Four upright members carry the mounting plate of a robot arm above the floor plate of a hospital cart; we need 400 a year. From the floor plate's top as zero, the mounting plate's underside is at 675.5 mm, and both plates close the member's ends. The members stand at x = ±125 and y = −70 and 150 mm, and a 5 mm shelf joins each with its underside at 518 mm. Each carries up to 800 N along its length and a quarter of a 150 N sideways push, under which the top may sway by 0.1 mm. Equipment leaves a room 50 mm square round each centre line, and the air is damp from floor washing.

Strength hardly matters here; sway does. I take 40 x 40 x 3 mm square tube in S235, which welds to both plates and to the shelf, and fits the 50 mm room with 5 mm on each side.

With both ends held, 37.5 N over 675.5 mm bends the tube by 12.7 N m. Its section modulus of about 4,700 mm³ makes that 2.7 MPa. The sway is 37.5 × 675.5³ / (12 × 210,000 × 93,000) = 0.05 mm, half of what is allowed.

The tube is sawn square to 675.5 mm, so length is the only size that the saw has to hold. Once welded, both ends are shut, so a 5 mm hole 30 mm above the foot lets the hot air out. Paint keeps the damp off the outside but does not reach the bore, so a 5 mm plastic plug shuts the hole once the paint is dry.

The part in FreeCAD (millimetres):

```python
"""Post."""

import FreeCAD as App
import Part
from FreeCAD import Vector

ARM_FOOT_Z = 1025  # room's floor to the seam of the arm's first joint
BASE_H = 157.5  # mounting plate's top to that seam
PLATE_Z = 160
PLATE_T = 12
POST = 40
POST_WALL = 3
ARM_PLATE_T = 20

PLATE_TOP = PLATE_Z + PLATE_T
ARM_PLATE_TOP = ARM_FOOT_Z - BASE_H
POST_L = ARM_PLATE_TOP - ARM_PLATE_T - PLATE_TOP


def rounded_bar(width, radius):
    """A square bar of the post's length, centred on the Z axis, with rounded long edges."""
    bar = Part.makeBox(width, width, POST_L, Vector(-width / 2, -width / 2, 0))
    return bar.makeFillet(radius, [e for e in bar.Edges if e.BoundBox.ZLength > POST_L / 2])


post = rounded_bar(POST, 2 * POST_WALL).cut(rounded_bar(POST - 2 * POST_WALL, POST_WALL))

# vent, through the back wall only
vent = Part.makeCylinder(5 / 2, POST_WALL + 2, Vector(0, POST / 2 + 1, 30), Vector(0, -1, 0))
post = post.cut(vent)

result = post
Part.show(result)
```
